- Wanted: a foot that holds the rear end of a steel battery enclosure down on a robot's deck.
- The enclosure's rear wall is 12.7 mm mild steel and stands upright on the deck. It is a pressure wall: flameproof glands are screwed into it higher up, but no fixing screw may pass through it.
- The deck is 15.9 mm aluminium with four M8 threads, 44 mm behind the wall, at 30 and 90 mm either side of the middle.
- The enclosure's top flange overhangs the wall by 35 mm, 200 mm above the deck. The screws are driven from above, past it, before the bracket of a fibre reel is bolted to the flange, over the two inner ones.
- The deck ends 69 mm behind the wall. A cable gland begins 154 mm to one side of the middle.
- When the robot hangs from a hook on the enclosure's lid, this foot pulls up on the deck with up to 4 kN.
- Wet and muddy; ten a year.

Since no fixing screw may pass through the wall, the foot is welded to its outside and screwed down beyond it. Mild steel welds to the wall. The shape is a flat rectangle, cut by laser from 9.53 mm plate and drilled.

It reaches 59 mm from the wall: 44 to the screws and 15 beyond. At 44 mm, an M8 head of 13 mm stands 2.5 mm clear of the overhanging flange, so a straight key reaches it; for the two inner screws, the reel's bracket must be off. The foot ends 10 mm short of the deck's edge.

Its width of 220 mm takes the four 9 mm holes with 15 mm of metal outside the last ones, and stays clear of the gland. Hanging, 4 kN on 44 mm bends it with 176 N m. On 220 × 9.53 mm that is 53 MPa, well below the 235 MPa yield. It is painted together with the enclosure after welding.

The part in build123d (millimetres):

```python
"""Rear foot, in the robot's axes: x runs forward, the wall's outside is at x = -390, the deck's top at z = 350 and the middle at y = 0."""

import math
from itertools import product as combine
from build123d import *

Z = Vector(0, 0, 1)
plate_10 = 9.53
clearance = {3: 3.4, 4: 4.5, 5: 5.5, 6: 6.6, 8: 9, 10: 11, 12: 13.5, 14: 15.5}


def grid(xs, ys, zs):
    """Points at every combination of the given coordinates."""
    return list(combine(*(v if isinstance(v, (list, tuple)) else [v] for v in (xs, ys, zs))))


def both(half, middle=0):
    return middle - half, middle + half


def spread(first, last, count):
    return [first + (last - first) * k / (count - 1) for k in range(count)]


deck_z = 350
case_rear = -390
case_front = 310
foot_half, foot_reach = 110, {"rear": 44, "front": 60}  # the screws stand clear of the flange
case_screws = {"rear": grid(case_rear - foot_reach["rear"], spread(-90, 90, 4), deck_z + plate_10), "front": grid(case_front + foot_reach["front"], spread(-90, 90, 4), deck_z + plate_10)}


def drilled(points, way):
    """Places on a face that looks along way."""
    return Locations(*(Plane(tuple(p), z_dir=way) for p in points))


def holes(points, way, d, depth):
    with drilled(points, way):
        Cylinder(d / 2, depth, align=(Align.CENTER, Align.CENTER, Align.MAX), mode=Mode.SUBTRACT)


def outline(corners):
    """A face through corners (u, v) or (u, v, radius)."""
    face = Face(Wire.make_polygon([p[:2] for p in corners]))
    for u, v, radius in (p for p in corners if len(p) > 2):
        face = face.fillet_2d(radius, [min(face.vertices(), key=lambda w: math.dist((w.X, w.Y), (u, v)))])
    return face if face.normal_at().Z > 0 else -face


def oblong(us, vs, radius=0):
    return outline([(u, v, radius) if radius else (u, v) for u, v in ((us[0], vs[0]), (us[1], vs[0]), (us[1], vs[1]), (us[0], vs[1]))])


end = "rear"
wall = case_rear
way = -1

with BuildPart() as foot:
    extrude(Plane.XY.offset(deck_z) * oblong(sorted((wall, wall + way * (foot_reach[end] + 15))), both(foot_half)), plate_10)
    holes(case_screws[end], Z, clearance[8], plate_10)

result = foot.part
```
